A thumb fires a phone's camera with this button on the handle of a selfie stick. It works in a 12.9 mm hole, square to the circuit board, through a 1.5 mm panel that slopes by 13°. On the hole's axis the panel's underside lies 4.9 mm above the plunger of a tactile switch, which is 1.8 mm across, needs 3 N, moves 0.25 mm and returns by itself. On the uphill side a rib 1 mm wide hangs 1.9 mm below the panel, from 6.85 to 8.65 mm from the hole's axis. The button has to be easy to find by touch, must not fall out and must never hold the switch down by itself. 100,000 are needed a year.

The panel slopes but the switch pushes square to the board, so the cap's sides stand upright while its crown and flange follow the 13°. Such a cap fits in only one position. A fork on the flange therefore straddles the panel's rib with 0.15 mm a side and keeps it from turning.

The cap is 12.5 mm across, which leaves 0.2 mm all round. The flange, 1 mm thick, reaches 0.8 mm further out and keeps it in. It floats 0.25 mm below the panel, so the panel can't press the button onto the switch.

The crown stands 0.8 mm proud at its edge and is domed by another 0.8 mm, for the thumb to find. Inside, the cap is hollow with 1.2 mm side walls, and a 2.4 mm stem stands on the plunger. It is moulded in ABS in a two-plate tool, parted along the flange's slope.

The part in FreeCAD (millimetres):

```python
"""Shutter button."""

import math
import FreeCAD as App
import Part
from FreeCAD import Vector

DRAFT = 0.6  # degrees, on moulded walls
RIDGE_Y = -96
RIDGE_Z = 22.3
PANEL_SLOPE = 13
PANEL_T = 1.5
SHUTTER_AT, SHUTTER_D = (0, -106.5), 12.5
BUTTON_RISE, BUTTON_DOME, BUTTON_FLANGE, BUTTON_LIP, BUTTON_PLAY, BUTTON_STEM = 0.8, 0.8, 1, 0.8, 0.2, 2.4
BUTTON_FLOAT = 0.25  # between flange and panel, so that no switch is held down
FORK_W = 3.6
FORK_L = 1.2
BUTTON_KEY_W = 1
BUTTON_KEY_PLAY = 0.15
BOARD_Z = 10.6
BOARD_T = 1
SWITCH_H = 1.9
BOARD_TOP = BOARD_Z + BOARD_T


def sloping(y, z, angle):
    """A plane through (y, z) that rises toward +y."""
    return App.Placement(Vector(0, y, z), App.Rotation(Vector(1, 0, 0), angle))


def drafted(d, z, amount, angle=DRAFT):
    """A round boss with draft: the material narrows away from its base."""
    r = d / 2
    return Part.makeCone(r, r - amount * math.tan(math.radians(angle)), amount, Vector(0, 0, z))


def below(plane):
    """A block that fills the space under a plane."""
    return Part.makeBox(60, 60, 60, Vector(-30, -30, -60)).transformed(plane.toMatrix())


def panel_z(y):
    return RIDGE_Z + (y - RIDGE_Y) * math.tan(math.radians(PANEL_SLOPE))


def button_seat(y, drop=0):
    """The panel's underside at a button, seen from the top of its switch."""
    return sloping(0, panel_z(y) - PANEL_T - BOARD_TOP - SWITCH_H - drop, PANEL_SLOPE)


def flange_outline(d, gap, z, r=0.4):
    """The round flange with its fork, as a face."""
    lip_r = d / 2 + BUTTON_LIP
    w = FORK_W / 2
    end = lip_r + FORK_L
    root = math.sqrt(lip_r ** 2 - w ** 2)
    notch = d / 2 + BUTTON_PLAY + 0.1
    k = r * math.sqrt(0.5)

    def line(*points):
        return [Part.makeLine(Vector(*a, z), Vector(*b, z)) for a, b in zip(points, points[1:])]

    def arc(*points):
        return [Part.Arc(*[Vector(*p, z) for p in points]).toShape()]

    edges = arc((-w, root), (0, -lip_r), (w, root))
    edges += line((w, root), (w, end - r))
    edges += arc((w, end - r), (w - r + k, end - r + k), (w - r, end))
    edges += line((w - r, end), (gap, end), (gap, notch), (-gap, notch), (-gap, end), (r - w, end))
    edges += arc((r - w, end), (r - w - k, end - r + k), (-w, end - r))
    edges += line((-w, end - r), (-w, root))
    return Part.Face(Part.Wire(edges))


d = SHUTTER_D
y = SHUTTER_AT[1]

seat, flange = button_seat(y), button_seat(y, BUTTON_FLOAT)
crown, gap = PANEL_T + BUTTON_RISE + BUTTON_DOME, BUTTON_KEY_W / 2 + BUTTON_KEY_PLAY
dome_r = (d / 2) ** 2 / (2 * BUTTON_DOME) + BUTTON_DOME / 2
lean = crown * math.tan(math.radians(PANEL_SLOPE))
centre = seat.multVec(Vector(0, lean, crown - dome_r))

dome = Part.makeSphere(dome_r)
dome.Placement = App.Placement(centre, App.Rotation(Vector(1, 0, 0), 90))
part = drafted(d, 0, 12).common(dome).cut(below(flange))

plate = flange_outline(d, gap, -2).extrude(Vector(0, 0, 12))
plate = plate.common(below(flange))
plate = plate.cut(below(button_seat(y, BUTTON_FLOAT + BUTTON_FLANGE)))
part = part.fuse(plate).removeSplitter()

hollow = drafted(d - 2.4, -2, 12).common(below(button_seat(y, 1.2 - PANEL_T - BUTTON_RISE)))
part = part.cut(hollow)

stem = drafted(BUTTON_STEM, 0, seat.Base.z + PANEL_T + BUTTON_RISE - 0.5, -DRAFT)
part = part.fuse(stem).removeSplitter()

result = part
Part.show(result)
```
